- Purpose: carry a servo motor's ratings where a fitter can read them, and cover two pin holes in the housing.
- Datum: middle of the plate's place on top of the housing; x runs along the motor.
- The flat there is 50 mm wide. Shallow cooling grooves run along it.
- Two 2 mm drive rivets hold it, at x = -31.5 and +31.5, both 4 mm to one side of the centre line.
- The 4 mm pin holes are on the centre line, at x = -18.75 and +11.25.
- From x = 42, connector mouths overhang the housing.
- Skin up to about 100 °C, hose water, rubbing cables.
- 1,500 a year.

Heat and hosing rule out a paper or plain plastic label, so this is painted 5052-H32 sheet, laser cut. A blank plate would tell the fitter nothing, and cables would rub off plain ink. So the ratings are laser engraved through the paint to the bare aluminium before the plate is riveted on: 1.1 N m, 6000 rpm, 690 W, 400 V, 2.3 A at stall, IP65. The letters are 3 mm high and show bright against the dark paint; bare 5052 stands up to hose water. The laser takes off only paint, so the model doesn't show them.

It measures 71 x 48 mm. The width stays 1 mm inside each edge of the 50 mm flat, so no corner lifts under a cable. The length ends at x = 35.5, short of the connectors, and covers both pin holes.

At 0.5 mm the sheet lies flat under two rivets and stands little above the housing. The rivet holes are 2.2 mm for 2 mm rivets, which allows for the drilling of the housing. They keep almost 3 mm of metal to the plate's ends. Corners are rounded by 0.5 mm.

The model, in FreeCAD:

```python
"""Nameplate. The ratings are laser engraved through its paint; neither is drawn."""

import FreeCAD as App
import Part
from FreeCAD import Vector

NAMEPLATE_L, NAMEPLATE_W, NAMEPLATE_T, NAMEPLATE_R = 71, 48, 0.5, 0.5
RIVET_PITCH = 63
RIVET_OFFSET = -4
RIVET_D = 2
RIVET_PLAY = 0.2
RIVETS = [(side * RIVET_PITCH / 2, RIVET_OFFSET) for side in (-1, 1)]

plate = Part.makeBox(NAMEPLATE_L, NAMEPLATE_W, NAMEPLATE_T,
                     Vector(-NAMEPLATE_L / 2, -NAMEPLATE_W / 2, 0))
corners = [e for e in plate.Edges if e.BoundBox.ZLength > NAMEPLATE_T / 2]
plate = plate.makeFillet(NAMEPLATE_R, corners)
for x, y in RIVETS:
    plate = plate.cut(Part.makeCylinder((RIVET_D + RIVET_PLAY) / 2, NAMEPLATE_T + 2, Vector(x, y, -1)))

result = plate
Part.show(result)
```
